A drone's arm folds sideways for transport. Design the inboard half of the joint. Datum: the arm's axis and the face where both halves meet.

- Inboard tube: 30 x 1.5 mm, ending 15 mm behind the face. A clamp band, 35 mm bore and 8 mm wide, is available for the joint's inboard end.
- Hinge: the outer half has a lug 10 mm wide, R 4.5, on a vertical shoulder screw 15 mm beside the axis, in the plane of the face. Shoulder 4 x 14, thread M3 x 4, head 6 x 1.5. Above and below the lug, from 6.5 mm off the axis outward, the outer half is cut back 9.5 mm from the face.
- The lug's flat back, 4.2 mm from the pin, must come to rest at 130 degrees.
- A locking collar, 40.1 mm bore, has a square thread 42.6 x 3 that engages 10 to 21 mm behind the face.
- Leads in a 13 mm sleeve pass through.
- Locked, it bears 24 N m of bending.
- 3,000 a year, outdoors.

Most of this piece is round, so it is turned from bar, and the fork is milled afterwards. I choose 7075-T6 because the hinge leaves little metal round the screw.

The tube is bonded into a 30.1 mm bore, 42 mm deep, and two countersunk rivets back up the bond. A slit, 2 mm wide and 16 long, lets the band close the end on the tube. Ahead of the tube a funnel narrows the bore to 20 mm, so the sleeve meets no step.

The thread is chamfered 1.3 mm at both ends, which avoids a thin fin at its start. The 24 N m acts as a couple across the 40 mm spigot, about 0.6 kN in the thread.

The fork is 10.2 mm wide, 0.1 clear on each side of the lug. A ramp at 40 degrees in its floor stops the folded arm. The screw's shoulder seats in the lower cheek, so tightening it doesn't pinch the lug. The price is an upper cheek only 1.8 mm thick beneath the head's recess.

The part in FreeCAD (millimetres):

```python
"""Fold socket. The arm's axis is z, outward, with the joint face at z = 0; y is up, along the hinge screw."""

import math
import FreeCAD as App
import Part
from FreeCAD import Vector


def sin(degrees):
    return math.sin(math.radians(degrees))


def cos(degrees):
    return math.cos(math.radians(degrees))


BOND = 0.1
ARM_D = 30
ARM_WALL = 1.5
SOCKET_D, SPIGOT_D, FOLD_BORE, FOLD_FUNNEL = 35, 40, 20, 7
SOCKET_END, THREAD_FROM, THREAD_TO, INNER_SEAT = -57, -21, -10, -15
FOLD_THREAD = 42.6
FOLD_CORE = 40.2
FOLD_PITCH = 3
FOLD_GROOVE = 1.6
FOLD_CHAMFER = 1.3
PIN_D, PIN_L, PIN_OFFSET, LUG_R, LUG_BLEND, LUG_W, LUG_PLAY = 4, 14, 15, 4.5, 5.5, 10, 0.1
PIN_PLAY = 0.05
PIN_SPOT = 10
PIN_THREAD = 3
PIN_SPOT_AT = PIN_L / 2 - 0.1
FORK_DEPTH = 5.5
FOLD_ANGLE, LUG_BACK = 130, 4.2  # folded, the flat back of the lug lies on a ramp in the fork
INNER_RIVET = -44
SOCKET_SLIT = (2, 16)
RIVET_HOLE = 3.3
RIVET_SINK = 6.6


def outline(points):
    """An open line through points given as (x, z)."""
    return Part.makePolygon([Vector(x, 0, z) for x, z in points])


def profile(points):
    """A closed outline to revolve or extrude."""
    return Part.Face(outline(points + points[:1]))


def arc(*points):
    return Part.Arc(*[Vector(x, 0, z) for x, z in points]).toShape()


def extruded(face, amount):
    """The face extruded by amount to each side of the XZ plane."""
    return face.translated(Vector(0, -amount, 0)).extrude(Vector(0, 2 * amount, 0))


def rod(start, way, d, length):
    return Part.makeCylinder(d / 2, length, Vector(*start), Vector(*way))


def turned(points):
    return profile(points).revolve(Vector(0, 0, 0), Vector(0, 0, 1), 360)


TUBE_SEAT, TUBE_BORE, RAMP_LEAN = (ARM_D + BOND) / 2, ARM_D / 2 - ARM_WALL, FOLD_ANGLE - 90
SOCKET_OUTSIDE = [(SOCKET_D / 2 - 0.5, SOCKET_END), (SOCKET_D / 2, SOCKET_END + 0.5), (SOCKET_D / 2, THREAD_FROM), (SPIGOT_D / 2, THREAD_FROM), (FOLD_THREAD / 2, THREAD_FROM + FOLD_CHAMFER),
                  (FOLD_THREAD / 2, THREAD_TO - FOLD_CHAMFER), (SPIGOT_D / 2, THREAD_TO), (SPIGOT_D / 2, LUG_R + 0.5)]
SOCKET_INSIDE = [(TUBE_SEAT + 0.5, SOCKET_END), (TUBE_SEAT, SOCKET_END + 0.5), (TUBE_SEAT, INNER_SEAT), (TUBE_BORE, INNER_SEAT), (FOLD_BORE / 2, INNER_SEAT + FOLD_FUNNEL), (FOLD_BORE / 2, LUG_R + 0.5)]
SOCKET_GROOVE_AT = THREAD_FROM - 5


def lug_points(way):
    """The hinge lug seen along the pin, as (x, z): where its blend leaves the joint face, meets its round, and that ends. It stands out toward way."""
    reach = math.sqrt((LUG_R + LUG_BLEND) ** 2 - LUG_BLEND ** 2)
    share = LUG_R / (LUG_R + LUG_BLEND)
    return (PIN_OFFSET - reach, 0), (PIN_OFFSET - reach * share, way * LUG_BLEND * share), (PIN_OFFSET + LUG_R * sin(75), way * LUG_R * cos(75))


def beyond_lug(way):
    foot, flank, crest = lug_points(way)
    last = (crest[0] + 8 * cos(75), crest[1] - way * 8 * sin(75))
    half = math.degrees(math.acos(LUG_BLEND / (LUG_R + LUG_BLEND))) / 2
    blend_middle = (foot[0] + LUG_BLEND * sin(half), way * LUG_BLEND * (1 - cos(half)))
    edges = [arc(foot, blend_middle, flank), arc(flank, (PIN_OFFSET, way * LUG_R), crest)]
    edges += outline([crest, last, (26, last[1]), (26, way * 10), (-24, way * 10), (-24, 0), foot]).Edges
    return extruded(Part.Face(Part.Wire(edges)), 25)


def thread_groove(inner, outer, start, turns):
    """The groove of the fold's square thread, turn by turn."""
    helix = Part.Wire(Part.makeHelix(FOLD_PITCH, FOLD_PITCH, inner).Edges)
    section = outline([(inner, 0), (outer, 0), (outer, FOLD_GROOVE), (inner, FOLD_GROOVE), (inner, 0)])
    turn = helix.makePipeShell([section], True, True)
    return [turn.translated(Vector(0, 0, start + k * FOLD_PITCH)) for k in range(turns)]


def rivet_holes(z):
    """A countersunk hole in each side of a half of the fold."""
    r = SOCKET_D / 2
    hole = turned([(0, 0), (RIVET_SINK / 2, 0), (RIVET_HOLE / 2, (RIVET_HOLE - RIVET_SINK) / 2), (RIVET_HOLE / 2, -5), (0, -5)])
    return [hole.transformed(App.Placement(Vector(r * x, 0, z), App.Rotation(Vector(0, 1, 0), 90 * x)).toMatrix()) for x in (1, -1)]


def slit():
    width, length = SOCKET_SLIT
    r = width / 2
    top = SOCKET_END + length
    edges = outline([(-r, top - r), (-r, SOCKET_END - 1), (r, SOCKET_END - 1), (r, top - r)]).Edges
    edges.append(arc((r, top - r), (0, top), (-r, top - r)))
    return Part.Face(Part.Wire(edges)).extrude(Vector(0, -20, 0))


socket = turned(SOCKET_OUTSIDE + SOCKET_INSIDE[::-1])
for turn in thread_groove(FOLD_CORE / 2, FOLD_THREAD / 2 + 1, SOCKET_GROOVE_AT, 6):
    socket = socket.cut(turn)
socket = socket.cut(beyond_lug(1))
ramp = [(PIN_OFFSET + (depth * cos(RAMP_LEAN) - LUG_BACK) / sin(RAMP_LEAN), -depth) for depth in (FORK_DEPTH, -THREAD_TO)]
socket = socket.cut(extruded(profile([(5, 10), (5, -FORK_DEPTH), *ramp, (ramp[1][0], 10)]), LUG_W / 2 + LUG_PLAY))
for y, d in ((-SPIGOT_D / 2, PIN_THREAD), (-PIN_L / 2, PIN_D + PIN_PLAY), (PIN_SPOT_AT, PIN_SPOT)):
    socket = socket.cut(rod((PIN_OFFSET, y, 0), (0, 1, 0), d, 30))
for hole in rivet_holes(INNER_RIVET):
    socket = socket.cut(hole)
socket = socket.cut(slit())

result = socket
Part.show(result)
```
